- Keeps the inner rings of two ball bearings apart on a vertical lifting screw.
- Both bearings are 6002: 15 mm bore, 32 mm outside, 9 mm wide. Their inner rings are about 20.4 mm in diameter at the face.
- The outer rings sit against housing shoulders that are 26 mm apart.
- The screw's journal is 15 mm in diameter. A nut on top clamps ring, spacer and ring down onto the screw's shoulder.
- The housing bore around the spacer is 28 mm and stands still while the spacer turns at up to 300 rpm.
- The lift's drive can load the stack with 2.4 kN.
- Yearly need: 20.

Length is the one critical size. At 26 mm it equals the distance between the housing shoulders, so the nut can be tightened fully without forcing the balls sideways. That holds only if the two really match: general tolerances allow a spacer 0.2 mm short, and the bearings have only about 0.1 mm of end play to give. So measure the distance between the shoulders and face the spacer to it, 0 to 0.05 mm over, never under. Both ends have to be faced parallel, which makes this a turned part; C45 bar keeps the ends from bruising.

The outside is 20 mm, just under the 20.4 mm inner rings. Any larger and it could rub on the seals or the standing parts of the bearings. It leaves 4 mm to the housing all round.

The bore is 15.5 mm, loose on the journal, because the bearings do the centring.

With 0.3 mm chamfers the end faces keep 92 mm². At 2.4 kN that is 26 MPa, far below what C45 takes. The nut's clamping force presses on the same faces and can be larger: 10 kN would make 109 MPa, still only about a third of C45's yield strength.

The model, in build123d:

```python
"""Neck spacer."""

from build123d import *

LIFT_SCREW_D = 20
NECK_L = 41
NECK_PILOT = 3
NECK_BEARING = (15, 32, 9)  # 6002
NECK_SEATS = (NECK_BEARING[2] - NECK_PILOT, NECK_L - NECK_BEARING[2])


def stepped(start, steps, edge, outward):
    """(radius, z) along diameters that end at the given z, with their sharp corners chamfered."""
    points = []
    for k, (d, end) in enumerate(steps):
        for z, beside, way in ((start, k - 1, 1), (end, k + 1, -1)):
            sharp = d and edge and (not 0 <= beside < len(steps) or outward * (d - steps[beside][0]) > 3 * edge)
            points += [(d / 2 - outward * edge, z), (d / 2, z + way * edge)][::way] if sharp else [(d / 2, z)]
        start = end
    return points


def spin(points):
    with BuildSketch(Plane.XZ) as half:
        with BuildLine():
            Polyline(*points, close=True)
        make_face()
    revolve(half.sketch, Axis.Z)


def turn(start, outside, inside=None, edge=0.5):
    """A turned body along z; outside and inside list (diameter, z where it ends)."""
    spin(stepped(start, outside, edge, 1) + stepped(start, inside or [(0, outside[-1][1])], edge, -1)[::-1])


bore = NECK_BEARING[0] + 0.5
outside = LIFT_SCREW_D
length = NECK_SEATS[1] - NECK_SEATS[0]
edge = 0.3

with BuildPart() as piece:
    turn(0, [(outside, length)], [(bore, length)], edge)

result = piece.part
```
